The driven axle of a wooden toy car runs in a tube just under the body, and its gear meshes with a pinion on a motor set in the wood. This part carries the tube. Datum: the axle's axis at the car's middle, x to the rear, z up.

- Tube: 3.5 mm outside, square to the car.
- Wood: flat underside at z = 3.75, 12 mm wide, from x = -1.2 to 15. It can be cut from the gear's side in the same set-up as the motor's seat.
- Motor: a can of 30 mm diameter, its axis at x = -14.9, z = 10.1. The 18 mm between the axes may close by 0.25 at most, with no adjusting in assembly.
- Loads: 37 N upward from the axle; up to 780 N mm of roll.
- It must come off with a screwdriver.
- Quantity: 2,000 yearly.

Position matters more than strength here. A 6 mm wide rib across the top is a push fit in a slot in the wood. Because that slot is cut together with the motor's seat, the rib squares the axle and, with the shoulders that bear on the wood beside it, fixes the gears' centres. One wood screw through a 2.7 mm hole in the rib only holds the part in.

I mill it from 6061-T6 bar: eye and outline in one holding, rib and screw hole in the next, with the zero taken on the eye.

The eye has a radius of 2.7 mm round a 3.55 mm bore, which leaves room for retaining compound. The motor's can is 3.0 mm from the axle's axis, so 0.3 mm stays clear, and the front face is cut square to that line.

The 37 N goes straight up into the shoulder over the axle. The part is 11 mm wide, so roll pulls the screw with at most 780 / 5.5 = 142 N.

The model, in CadQuery:

```python
"""Rear hanger."""

import math
import cadquery as cq

LEAD_IN = 0.3  # on bores and on the ends of what is pressed in
WHEEL_D = 43.5
AXLE_Z = WHEEL_D / 2
TUBE_D = 3.5
TUBE_SEAT = TUBE_D + 0.05  # reamed, with room for retaining compound
MOTOR_ANGLE = 146  # of the line from the rear axle to the motor
BELLY_Z = 25.5
DROP = BELLY_Z - AXLE_Z  # both axles hang this far under the wood
SCREW_HOLE = 2.7
HANGER_W, HANGER_L, HANGER_PAD, EYE_R, HANGER_FILLET = 11, 13.5, 2, 2.7, 2.1
RIB_X, RIB_W, RIB_H, RIB_LEAD_IN = 7.5, 6, 2.2, 0.9


def hanger_outline():
    """An eye round the rear tube, and a pad that reaches back under the tail, as high as its rib."""
    slope = math.radians(MOTOR_ANGLE)  # the front is square to the line to the motor, and clears the can
    low, high = DROP - HANGER_PAD, DROP + RIB_H
    brow = (EYE_R * math.cos(slope), EYE_R * math.sin(slope))
    top = ((EYE_R - high * math.sin(slope)) / math.cos(slope), high)
    # the fillet's centre, below the pad and outside the eye
    reach = EYE_R + HANGER_FILLET
    fillet_y = low - HANGER_FILLET
    fillet_x = math.sqrt(reach**2 - fillet_y**2)
    return (
        cq.Workplane("XZ")
        .moveTo(fillet_x, low)
        .lineTo(HANGER_L, low)
        .lineTo(HANGER_L, high)
        .lineTo(*top)
        .lineTo(*brow)
        .threePointArc((0, -EYE_R), (fillet_x * EYE_R / reach, fillet_y * EYE_R / reach))
        .tangentArcPoint((fillet_x, low), relative=False)
        .close()
    )


shoulders = (  # that bear on the wood
    cq.Workplane("XY", origin=(RIB_X, 0, DROP))
    .rarray(RIB_W + HANGER_L, 1, 2, 1)
    .box(HANGER_L, HANGER_W, RIB_H, centered=(True, True, False))
)

hanger = (
    hanger_outline()
    .extrude(HANGER_W / 2, both=True)
    .cut(shoulders)
    .faces(">Z")
    .edges("|Y")
    .chamfer(RIB_LEAD_IN)
    .copyWorkplane(cq.Workplane("XZ", origin=(0, -HANGER_W / 2, 0)))
    .cskHole(TUBE_SEAT, TUBE_SEAT + 2 * LEAD_IN, 90)
    .copyWorkplane(cq.Workplane("XY", origin=(RIB_X, 0, DROP + RIB_H)))
    .hole(SCREW_HOLE)
)

result = hanger
```
